The wheel turns the platter of a hand-cranked dividing table, 4° for each turn of a single-start worm.

1. Worm: right-hand, module 1, pressure angle 14.5°, pitch diameter 20 mm, lead angle 2.87°. Its axis is 55 mm from the wheel's axis and 20 mm below the platter's underside, which is the datum. An adjustable stop screw sets how deep the worm meshes.
2. Centring: a ground 60 mm spindle flange, reaching 8 mm below the datum.
3. Fixing: four M5 threads in the platter on a 73 mm circle.
4. Clearance: a fixed boss up to 56 mm across rises to 14 mm below the datum. The floor, 35 mm below, must also clear any screw heads.
5. Load: 30 N m in either direction, oiled, with hand cranking up to 120 turns a minute.
6. The gear cutter can feed only straight across the blank, not hollow round the worm.
7. Quantity: 1,500 a year.

Four degrees a turn from a single-start worm means 90 teeth. At 30 N m the teeth carry 30 / 0.045 = 667 N. Straight-cut teeth meet the round worm in a narrow zone, so the flank pressure is high, an estimated 1,000 to 1,100 MPa. Soft bronze would not stand that. The wheel is turned from ductile iron bar, hobbed and then nitrided.

The toothed band is 14 mm wide and centred on the worm's axis, from 13 to 27 mm below the platter. Above it the hub is 84 mm across, below the tooth roots at about 87.6 mm, so the hob runs out freely.

The 60 mm bore is ground after nitriding and sits on the spindle's flange. Over the toothed width it opens to 61 mm, which leaves only 13 mm to grind. Four 5.5 mm holes take long screws straight into the platter, so the torque bypasses the spindle. Their 5 mm heads end 3 mm above the floor.

The model, in FreeCAD:

```python
"""Worm wheel."""

import FreeCAD as App
import Part
from FreeCAD import Vector
from math import acos, asin, cos, degrees, radians, sin, tan

CLEAR = {4: 4.5, 5: 5.5, 6: 6.6, 8: 8.5}
SPINDLE_FLANGE_D = 60
MODULE, TEETH, PRESSURE_ANGLE = 1, 90, 14.5  # the low angle keeps two or three teeth in contact
BACKLASH = 0.005  # off the teeth of worm and wheel each, as the stop screw sets the mesh
WHEEL_H = 27
WHEEL_FACE = 14
WHEEL_HUB_D = 84
WHEEL_PCD = 73
WHEEL_D, WHEEL_RELIEF_D = MODULE * (TEETH + 2), 61
WORM_PITCH_D = 20
LEAD_ANGLE = degrees(asin(MODULE / WORM_PITCH_D))
WHEEL_PITCH_R = MODULE * TEETH / 2 / cos(radians(LEAD_ANGLE))
WORM_LEAD = radians(360) * WHEEL_PITCH_R / TEETH
AXIS = Vector(0, 0, 1)

base_r = WHEEL_PITCH_R * cos(radians(PRESSURE_ANGLE))
twist = degrees(WHEEL_FACE * tan(radians(LEAD_ANGLE)) / WHEEL_PITCH_R)


def flank(r, side, tooth):
    involute = [tan(a) - a for a in (radians(PRESSURE_ANGLE), acos(base_r / r))]
    angle = side * ((WORM_LEAD / 2 - BACKLASH) / 2 / WHEEL_PITCH_R + involute[0] - involute[1])
    angle += radians(tooth * 360 / TEETH)
    return Vector(r * cos(angle), r * sin(angle), 0)


radii = WHEEL_PITCH_R - 1.25 * MODULE, WHEEL_PITCH_R, WHEEL_D / 2
edges = []
for k in range(TEETH):
    up = [flank(r, -1, k) for r in radii]
    down = [flank(r, 1, k) for r in reversed(radii)]
    edges += [
        Part.Arc(*up).toShape(),
        Part.LineSegment(up[-1], down[0]).toShape(),
        Part.Arc(*down).toShape(),
        Part.LineSegment(down[-1], flank(radii[0], -1, k + 1)).toShape(),
    ]
gear = Part.Wire(edges)

sections = [
    gear.rotated(Vector(0, 0, 0), AXIS, turn).translated(Vector(0, 0, z))
    for z, turn in ((-WHEEL_H, -twist / 2), (WHEEL_FACE - WHEEL_H, twist / 2))
]
wheel = Part.makeLoft(sections, True, True)
wheel = wheel.fuse(Part.makeCylinder(WHEEL_HUB_D / 2, WHEEL_H - WHEEL_FACE, Vector(0, 0, WHEEL_FACE - WHEEL_H)))
wheel = wheel.cut(Part.makeCylinder(SPINDLE_FLANGE_D / 2, WHEEL_H + 2, Vector(0, 0, -WHEEL_H - 1)))
wheel = wheel.cut(Part.makeCylinder(WHEEL_RELIEF_D / 2, WHEEL_FACE, Vector(0, 0, -WHEEL_H)))
for k in range(4):
    angle = radians(45 + 90 * k)
    position = Vector(WHEEL_PCD / 2 * cos(angle), WHEEL_PCD / 2 * sin(angle), -WHEEL_H - 1)
    wheel = wheel.cut(Part.makeCylinder(CLEAR[5] / 2, WHEEL_H + 2, position))

result = wheel
Part.show(result)
```
